One wheel has two jobs in a toy robot: two of them roll on the floor, and two are its eyes, which a child flicks round.

- It runs on a fixed acetal journal of 9 mm diameter.
- Along the journal it has 9.5 mm between a 14 mm shoulder and a clip-on pulley, 20 mm in diameter and 6 mm thick. The pulley must not stand out noticeably beyond the wheel's face.
- The journal's axis is 21 mm above the floor.
- As eyes, two wheels sit side by side with their axes about 45 mm apart.
- Load: at most 2 N on each when rolling. It must spin freely without grease.
- It should look like an eye, with a pattern that shows when it turns, in one colour.
- 400,000 a year.

The axle height sets the diameter, 42 mm, and that still passes its neighbour as an eye. The hub is 9 mm wide, for 0.5 mm of end play, with a 9.3 mm bore; ABS on acetal runs dry.

The rim is 21 mm wide. Its faces are dished to a 22 mm opening round the hub, so the 20 mm pulley sits inside and stands out only 0.25 mm, or 0.5 mm when the hub lies against the shoulder.

The eye's pattern costs no paint. The dish has six sectors, and three are cored from the front and three from the back, so light and shadow alternate as it turns. The coring also keeps the walls thin, with 1.2 mm between sectors. Six spokes join hub and dish.

Four flanges, 1.4 mm thick, make the tread. Two side jaws form them. Of the six ribs between the inner flanges, four lie along the jaws' travel and two stand on their parting line, so that all release.

The model, in build123d:

```python
"""Rim. The journal's axis is Z, and Z = 0 is the middle of the wheel's width."""

from functools import cache
from math import cos, radians, sin, tan
from build123d import *

DRAFT = 0.6
RIM_D, RIM_W, DRUM_D, MOUTH_D = 42, 21, 37, 34
FLANGE_T, FLANGE_GAP, RIM_RIB = 1.4, 2.4, 1.2
DISH_D, DISH_TOP, DISH_WALL = 22, 9, 1.4
HUB_D, HUB_W, SPOKES = 12.4, 9, 6
JOURNAL_D = 9
RUN_PLAY = 0.3


@cache
def dish_pocket():
    inner, outer, lean = DISH_D / 2 + DISH_WALL, MOUTH_D / 2 - 0.2, RIM_W * tan(radians(DRAFT))
    with BuildPart() as pocket:
        with BuildSketch(Plane.XZ) as profile:
            Polygon((inner - lean / 2, RIM_W / 2), (inner + lean / 2, -HUB_W / 2 + 1), (outer - lean, -DISH_TOP + 2.5), (outer, RIM_W / 2), align=None)
            fillet(profile.vertices().sort_by(Axis.Y)[:2], DISH_WALL * 0.7)
        revolve(axis=Axis.Z)
        for way in (1, -1):
            normal = Vector(sin(radians(180 / SPOKES)), -way * cos(radians(180 / SPOKES)), tan(radians(DRAFT)))
            split(bisect_by=Plane((0, 0, 0), z_dir=normal).offset(RIM_RIB / 2), keep=Keep.TOP)
        sides = pocket.faces().filter_by(GeomType.PLANE).sort_by(Axis.Z)
        fillet(sides[:2].edges() - sides[-1].edges(), DISH_WALL / 2)
    return pocket.part


half, hub = RIM_W / 2, HUB_W / 2
with BuildPart() as part:
    with BuildSketch(Plane.XZ):
        mouth = MOUTH_D / 2
        Polygon((DISH_D / 2 - 0.1, 0), (DRUM_D / 2, 0), (DRUM_D / 2, half), (mouth, half), (mouth - 0.1, DISH_TOP), (DISH_D / 2, hub - 0.5), align=None)
        tall, thin = (RIM_D - DRUM_D) / 2, 0.1
        for top, lean in ((half, 0), (half - FLANGE_T - FLANGE_GAP, thin)):
            with Locations((DRUM_D / 2, top)):
                Polygon((0, 0), (0, -FLANGE_T), (tall, thin - FLANGE_T), (tall, -lean), align=None)
        bore = (JOURNAL_D + RUN_PLAY) / 2
        Polygon((bore, 0), (HUB_D / 2 + 0.1, 0), (HUB_D / 2, hub), (bore + 0.4, hub), (bore + 0.04, hub - 0.4), align=None)
        mirror(about=Plane.XZ)
    revolve(axis=Axis.Z)
    # Cross ribs between the inner flanges: four lie along X, the side jaws' travel, and two stand on the jaws' parting line at X = 0
    with BuildSketch():
        Rectangle(RIM_RIB, RIM_D)
        with Locations((0, RIM_D / 4 - 0.5), (0, -RIM_D / 4 + 0.5)):
            Rectangle(RIM_D, RIM_RIB)
        Circle(RIM_D / 2 - 0.2, mode=Mode.INTERSECT)
        Circle(DRUM_D / 2 - 0.5, mode=Mode.SUBTRACT)
    extrude(amount=half - FLANGE_T - FLANGE_GAP - 0.5, both=True)
    # Spokes from the hub to the dish
    with BuildSketch():
        with PolarLocations((HUB_D + DISH_D) / 4, SPOKES, 30):
            Rectangle((DISH_D - HUB_D) / 2 + 1, RIM_RIB)
    extrude(amount=hub - 1.5, both=True)
    # Alternate sectors of the dish are cored from the front and from the back
    for face in (0, 180):
        with Locations(Rot(0, face, 0)):
            with PolarLocations(0, SPOKES // 2, 60):
                add(dish_pocket(), mode=Mode.SUBTRACT)

result = part.part
```
